This part holds the bearings of a threaded gear pinion in the aluminium wrist beam of a robot arm, and sets their preload.

1. The bearings are a row of angular contact bearings, 30 mm outside, in a plain bore. The part bears on the last outer ring.
2. The next 9 mm of the bore are free for it and may be cut to suit. Beyond lies a gear room 32.5 mm across, the only way in.
3. The shaft is already in place. It turns inside the part and carries a nut 18 mm across and 4 mm long, right against the bearings, then a spacer 14.5 mm across toward the gear room.
4. The preload must be adjustable in fine steps.
5. The pinion pushes with up to 3.5 kN, in either direction.
6. Need: two in each arm, 1,200 a year.

Fine adjustment against a bearing ring calls for a threaded ring. M32 × 1 is larger than the 30 mm bearings, which can pass it, and fits inside the 32.5 mm gear room. One turn moves it by 1 mm, so a few degrees are enough to set the preload. The thrust reverses and could work the ring loose, so threadlocker on the clean thread holds the setting.

It fills the 9 mm that are free. The thrust of 3.5 kN spreads over about 8 mm of full thread, which puts less than 10 MPa of shear on the aluminium.

The shaft stands in the way of any normal key, so the whole bore is a hexagon, 19 mm across flats. A hollow key reaches it over the shaft. The turning nut clears the flats by 0.5 mm, too little for the wall of a key that went over it. The key therefore stops at the nut: in the outer 5 mm of the ring it has only the spacer to pass, and a bore of 15 mm leaves it a wall of 2 mm. At the hexagon's corners more than 4 mm of metal remain under the thread.

C45 is turned and threaded, then the hexagon is broached through.

The part in CadQuery (millimetres):

```python
"""Pinion keeper."""

import math
import cadquery as cq

LEAD_IN = 0.5  # chamfer on seats and shaft ends

KEEPER_LENGTH = 9
KEEPER_THREAD = 32
KEEPER_HEXAGON = 19

keeper = (
    cq.Workplane("XY")
    .circle(KEEPER_THREAD / 2)
    .extrude(KEEPER_LENGTH)
    .faces("<Z or >Z")
    .edges()
    .chamfer(LEAD_IN)
)

hexagon = (
    cq.Workplane("XY")
    .polygon(6, KEEPER_HEXAGON / math.cos(math.pi / 6))
    .extrude(KEEPER_LENGTH)
)

# the lead-in cones run on past the flats, into the open hexagon
mouth = KEEPER_HEXAGON / 2 + LEAD_IN
waist = KEEPER_HEXAGON / 2 - LEAD_IN
lead_ins = (
    cq.Workplane("XZ")
    .polyline([
        (0, 0),
        (mouth, 0),
        (waist, 2 * LEAD_IN),
        (waist, KEEPER_LENGTH - 2 * LEAD_IN),
        (mouth, KEEPER_LENGTH),
        (0, KEEPER_LENGTH),
    ])
    .close()
    .revolve(360, (0, 0, 0), (0, 1, 0))
)

result = keeper.cut(hexagon).cut(lead_ins)
```
